The drive shaft of a belt slide runs through a box 100 mm high, and this piece closes the box's open side and holds the shaft's outer bearing in line with another bearing at the far side. From the box's face inward, on the shaft's axis, there is an 84 mm locating bore 5 mm deep, then an 82 mm bore; the bearing, 35 mm outside and 11 mm wide, lies 1 to 12 mm in, and a pulley begins 18 mm in. A 21 mm washer on the shaft's end reaches 6 mm outside the face, the box has M8 threads on an 80 mm square, the radial load is about 2.1 kN, and the shaft must be free to grow endwise; 400 a year.

Alignment comes first, so the locating pilot and the bearing seat are cut in one set-up from 6061-T6. The pilot is 4 mm long and 0.04 mm under the 84 mm bore.

The seat lies in a hub 48 mm across that reaches 12 mm into the box and stops 6 mm short of the pulley. Its wall is 6.5 mm thick. The bearing's middle is only about 4.5 mm from the pilot's, so 2.1 kN tips the cover with less than 10 Nm.

The seat is 12 mm deep for an 11 mm bearing, which leaves 1 mm for the shaft to grow. Behind it a 28 mm recess clears the end washer by 2 mm and leaves a 4 mm floor that closes the box. The flange is 100 mm square and 12 mm thick, enough to sink four countersunk M8 heads flush.

The part in CadQuery (millimetres):

```python
"""Bearing cover. Its outer face lies at z = 0."""

import cadquery as cq

CLEARANCE = {4: 4.5, 5: 5.5, 6: 6.6, 8: 9.0}
COUNTERSINK = {4: 9, 6: 13.5, 8: 18}  # ISO 10642
LEAD_IN = 0.5
FIT = 0.02  # slip fit, off the pilot's radius
BOX_H = 100
PILOT_D = 84
PILOT_L = 4
LID_T, LID_R, LID_SCREWS, LID_CHAMFER = 12, 10, 80, 0.8
LID_HUB_D = 48
LID_HUB_L = 12
LID_RECESS_D = 28
LID_FLOOR = 4
BEARING_D = 35
FREE_BEARING_W = 11

LID_SEAT_L = FREE_BEARING_W + 1  # the free bearing floats

result = (
    cq.Workplane("XY")
    .rect(BOX_H, BOX_H)
    .extrude(LID_T)
    .edges("|Z")
    .fillet(LID_R)
    .faces("<Z")
    .edges()
    .chamfer(LID_CHAMFER)
    .faces(">Z")
    .workplane()
    .circle(PILOT_D / 2 - FIT)
    .extrude(PILOT_L)
    .faces(">Z")
    .edges()
    .chamfer(LEAD_IN)
    .faces(">Z")
    .workplane()
    .circle(LID_HUB_D / 2)
    .extrude(LID_HUB_L - PILOT_L)
    .faces(">Z")
    .workplane()
    .cboreHole(LID_RECESS_D, BEARING_D, LID_SEAT_L, depth=LID_T + LID_HUB_L - LID_FLOOR)
    .edges(">Z")
    .edges(cq.selectors.RadiusNthSelector(0))
    .chamfer(LEAD_IN)
    .faces("<Z")
    .workplane(origin=(0, 0, 0))
    .rarray(LID_SCREWS, LID_SCREWS, 2, 2)
    .cskHole(CLEARANCE[8], COUNTERSINK[8], 90)
)
```
